A 13-tooth pinion (module 0.8, shift +0.4, 25.2 mm away) turns an actuator's lead screw through this part at up to 141 rpm with 2.3 N m, and when the actuator pulls, the part also passes 2 kN of thrust from the screw's lock nut to a bearing; an estimated jam raises these to 5.7 N m and 5 kN. Measured forward from the nut's 16 mm washer, the pinion reaches from −1 to 11 mm with a 33 mm wheel directly behind it, the screw is 10 mm across with two flats 8.2 mm apart from 0.7 mm on, and the bearing's inner ring, 16.4 mm outside, lies at 6 mm. A fixed neck, 31.4 mm across at 11 mm with a 21 mm bore, surrounds the bearing from 3.7 mm forward, and a pull moves the part an estimated 0.85 mm toward it; the space is greased, and 20,000 are made a year.

The thrust stays in a 15 mm hub, 6 mm long, clamped between washer and inner ring. Its section is 103 mm², so a 5 kN jam makes 49 MPa, and neither web nor teeth carry any of it. The hub enters the neck's 21 mm bore and clears the bearing's outer ring.

Module and centre distance leave 50 teeth, shifted by −0.4 to suit the pinion. They are 10 mm wide, so the 12 mm pinion still covers them after the 0.85 mm shift. The neck stands in the way of a solid wheel that wide, so the front is dished to 33 mm across, which clears the neck by 0.8 mm all round. The 2.5 mm web stands 1.2 mm off the neck, and 0.35 mm remains under a pull.

Rim, web and hub are levels that a press can form, and a core rod makes the bore with its two flats, so the part is sintered steel and needs no broaching. It is hardened for the teeth and flats.

The part in CadQuery (millimetres):

```python
"""Output gear."""

from math import acos, cos, degrees, pi, radians, sin, tan
import cadquery as cq

BEARING_Z = 22.5
BEARING_BORE = 10
SECOND_WIDTH = 7
THIRD_MODULE, THIRD_WHEEL, THIRD_WIDTH = 0.8, 50, 10
PRESSURE_ANGLE, SHIFT, BACKLASH, OVERHANG = 20, 0.4, 0.15, 1
SECOND_Z = 8.5
THIRD_Z = SECOND_Z + SECOND_WIDTH + OVERHANG
DISH_D, DISH_T, HUB_D = 33, 2.5, 15  # the front is dished, and clears the fixed neck when the actuator pulls
FLATS = 8.2


def polar(r, angle):
    return r * cos(radians(angle)), r * sin(radians(angle))


def toothed(module, teeth, shift):
    """A spur gear's outline, with one tooth on +X; each flank is an arc through three points of its involute."""
    alpha, pitch = radians(PRESSURE_ANGLE), module * teeth / 2
    base, tip, root = pitch * cos(alpha), pitch + module * (1 + shift), pitch - module * (1.25 - shift)
    thickness = module * (pi / 2 + 2 * shift * tan(alpha)) - BACKLASH / 2
    start = max(base, root + 0.1 * module)
    middle = (start + tip) / 2

    def flank(r, side, turn):
        roll = acos(base / r)
        return polar(r, turn + side * degrees(thickness / (2 * pitch) + tan(alpha) - alpha - tan(roll) + roll))

    outline = cq.Workplane("XY").moveTo(*flank(start, -1, 0))
    for turn in (360 * k / teeth for k in range(teeth)):
        outline = (
            outline
            .threePointArc(flank(middle, -1, turn), flank(tip, -1, turn))
            .threePointArc(polar(tip, turn), flank(tip, 1, turn))
            .threePointArc(flank(middle, 1, turn), flank(start, 1, turn))
            .threePointArc(polar(root, turn + 180 / teeth), flank(start, -1, turn + 360 / teeth))
        )
    return outline.close()


hub_top = BEARING_Z - THIRD_Z

dish = cq.Workplane("XY", origin=(0, 0, DISH_T)).circle(DISH_D / 2).extrude(THIRD_WIDTH - DISH_T)
hub = cq.Workplane("XY", origin=(0, 0, DISH_T)).circle(HUB_D / 2).extrude(hub_top - DISH_T)
bore = (
    cq.Workplane("XY")
    .circle(BEARING_BORE / 2 + 0.06)
    .extrude(hub_top)
    .intersect(cq.Workplane("XY").rect(FLATS + 0.12, 2 * BEARING_BORE).extrude(hub_top))
)

result = (
    toothed(THIRD_MODULE, THIRD_WHEEL, -SHIFT)
    .extrude(THIRD_WIDTH)
    .cut(dish)
    .union(hub)
    .cut(bore)
)
```
